When hedge shears snap shut, two equal stops meet on the centre plane and take the blow. Design the stop; each pair of shears has two, so 120,000 a year.

Measured from the meeting plane, along the stop's axis:
- It sits on a T-shaped tab of 4 mm steel strip. The tab's head is 10.6 mm wide and lies from 8 to 10 mm; its neck, 8 mm wide, runs back to 15 mm, where the tang's straight edge begins.
- A handle ferrule passes about 10 mm from the axis on one side.
- A hard push on extended handles presses the stops together with 1,155 N.
- It is fitted by hand or with a small press, without glue or loose fasteners, and must not fall off outdoors.

The stop must cushion a blow and also stretch over the tab's head, so I mould it in TPU of about 50 Shore D. The head is only 1.3 mm wider than the neck on each side. The soft part strips off the mould's core over that undercut, and goes onto the tab the same way.

The body is 15 mm in diameter, inside the ferrule's limit, and 19.5 mm long. That puts 8 mm of solid material ahead of the steel. The last 4.5 mm is slit and straddles the tang, which hides the tab and stops the bumper turning. Pocket and slit are 3.7 mm high on 4 mm strip, so they grip.

The 1,155 N rests on the tab's head and the tang's edge beside it, roughly 15 x 4 mm: about 19 MPa. Life under repeated blows has to be tested.

The model, in FreeCAD:

```python
"""Bumper."""

import math

import FreeCAD as App
import Part
from FreeCAD import Vector

STRIP = 4
TAB_X, TAB_W, BARB_W, BARB_L, BARB_R = 8, 8, 10.6, 2, 1.5  # the bumper's tab has a broad round-cornered head, square behind
BUMPER_D, BUMPER_L, BUMPER_DOME = 15, 19.5, 6
BUMPER_SEAT, BUMPER_PRESS = 15, 0.15  # its pocket is undersize on the tab
BUMPER_ROUND = 1.5

dome = Part.Circle(
    Vector(BUMPER_L - BUMPER_DOME, BUMPER_D / 2 - BUMPER_DOME, 0), Vector(0, 0, 1), BUMPER_DOME
)
back = Part.Circle(
    Vector(BUMPER_ROUND, BUMPER_D / 2 - BUMPER_ROUND, 0), Vector(0, 0, 1), BUMPER_ROUND
)
profile = Part.Wire([
    Part.makeLine(Vector(0, 0, 0), Vector(BUMPER_L, 0, 0)),
    Part.makeLine(Vector(BUMPER_L, 0, 0), Vector(BUMPER_L, BUMPER_D / 2 - BUMPER_DOME, 0)),
    Part.Arc(dome, 0, math.pi / 2).toShape(),
    Part.makeLine(
        Vector(BUMPER_L - BUMPER_DOME, BUMPER_D / 2, 0), Vector(BUMPER_ROUND, BUMPER_D / 2, 0)
    ),
    Part.Arc(back, math.pi / 2, math.pi).toShape(),
    Part.makeLine(Vector(0, BUMPER_D / 2 - BUMPER_ROUND, 0), Vector(0, 0, 0)),
])
bumper = Part.Face(profile).revolve(Vector(0, 0, 0), Vector(1, 0, 0), 360)

# it straddles the tang and hides the tab
side = [
    (BUMPER_SEAT + BUMPER_L, BUMPER_D),
    (BUMPER_SEAT, BUMPER_D),
    (BUMPER_SEAT, TAB_W / 2),
    (TAB_X + BARB_L, TAB_W / 2),
    (TAB_X + BARB_L, BARB_W / 2),
    (TAB_X, BARB_W / 2),
]
outline = side + [(x, -y) for x, y in side[::-1]]
half = STRIP / 2 - BUMPER_PRESS
points = [Vector(x, y, -half) for x, y in outline]
pocket = Part.Face(Part.makePolygon(points + points[:1])).extrude(Vector(0, 0, 2 * half))

corners = [
    Vector(x, y, 0)
    for x, y in (
        (TAB_X, BARB_W / 2),
        (TAB_X, -BARB_W / 2),
        (BUMPER_SEAT, TAB_W / 2),
        (BUMPER_SEAT, -TAB_W / 2),
    )
]
pocket = pocket.makeFillet(
    BARB_R,
    [e for e in pocket.Edges if any(e.CenterOfMass.isEqual(c, 1e-5) for c in corners)],
)

result = bumper.cut(pocket)
Part.show(result)
```
